The stator core of a 3 kW servo motor is a 62 mm stack of these sheets, about 1.24 million a year. Twelve coils of 58 turns of 0.9 mm wire are laid on it by a needle that enters from the bore. A ten-pole rotor, 74.6 mm across, turns inside at 3,000 rpm. Outside is an aluminium housing with a 120 mm bore, which can be heated to 150 °C for assembly and must pass on 28.65 N m and the heat. An M4 set screw through the housing clocks the stack, and 2.7 mm pegs of the end insulators enter at radius 56.3, at 30, 120, 210 and 300 degrees.

At this number the sheet comes off a progressive die. With five pole pairs the iron sees 250 Hz; 0.5 mm M400-50A keeps the count to 124 a stack, at the price of more loss than thinner sheet.

The ring is one piece, so bore and yoke have no joints. A 76 mm bore leaves 0.7 mm of air round the rotor. The teeth are 11 mm wide. The yoke is 5.2 mm behind the middle of each slot, close to half a tooth, because each tooth's flux splits both ways. Slot mouths of 3.4 mm admit the needle.

The outside is 120.18 mm: the hot housing opens by 0.36 mm, drops over and shrinks on. Four notches, 4.2 wide and 1.8 deep, lie behind teeth, and one takes the set screw. The 3 mm peg holes are behind teeth too, where the yoke is widest.

CAD program (CadQuery, mm):

```python
"""Stator lamination."""

from math import cos, radians, sin
import cadquery as cq

STATOR_D = 120
SHEET = 0.5
SLOTS, STATOR_BORE, SHRINK_FIT = 12, 76, 0.18
TOOTH_W, TIP_X, YOKE_X, SLOT_OPENING, SLOT_LIP_X = 11, 40.8, 53, 3.4, 39.1
KEYING_W, KEYING_DEPTH = 4.2, 1.7
PEG_R = 56.3
PEG_ANGLES = (30, 120, 210, 300)
PEG_HOLE = 3


def polar(r, angle):
    return r * cos(radians(angle)), r * sin(radians(angle))


def turned_by(point, angle):
    x, y = point
    c, s = polar(1, angle)
    return x * c - y * s, x * s + y * c


def mirrored(half):
    """An outline from its half above the x axis."""
    return [*half, *[(x, -y) for x, y in reversed(half) if y]]


PEGS = [polar(PEG_R, a) for a in PEG_ANGLES]

HALF_SLOT = 180 / SLOTS
SLOT_LIP = (SLOT_LIP_X, SLOT_OPENING / 2)
SLOT_TIP = turned_by((TIP_X, -TOOTH_W / 2), HALF_SLOT)
SLOT_ROOT = turned_by((YOKE_X, -TOOTH_W / 2), HALF_SLOT)
SLOT_APEX = (YOKE_X / cos(radians(HALF_SLOT)), 0)
SLOT = mirrored([(STATOR_BORE / 2 - 1.5, SLOT_OPENING / 2), SLOT_LIP, SLOT_TIP, SLOT_ROOT, SLOT_APEX])
KEYING = mirrored([(STATOR_D / 2 + 1, KEYING_W / 2), (STATOR_D / 2 - KEYING_DEPTH, KEYING_W / 2)])

# every slot corner beyond the lip is rounded
slot = (
    cq.Workplane("XY")
    .polyline(SLOT)
    .close()
    .extrude(SHEET)
    .edges("|Z")
    .filter(lambda e: e.Center().x > SLOT_LIP_X + 0.1)
    .fillet(0.5)
)
keying = (
    cq.Workplane("XY")
    .polyline(KEYING)
    .close()
    .extrude(SHEET)
    .edges("|Z")
    .edges("<X")
    .fillet(0.3)
)

lamination = (
    cq.Workplane("XY")
    .circle((STATOR_D + SHRINK_FIT) / 2)
    .circle(STATOR_BORE / 2)
    .pushPoints(PEGS)
    .circle(PEG_HOLE / 2)
    .extrude(SHEET)
)
for i in range(SLOTS):
    lamination = lamination.cut(slot.rotate((0, 0, 0), (0, 0, 1), HALF_SLOT + i * 360 / SLOTS))
for i in range(4):
    lamination = lamination.cut(keying.rotate((0, 0, 0), (0, 0, 1), i * 90))

result = lamination
```
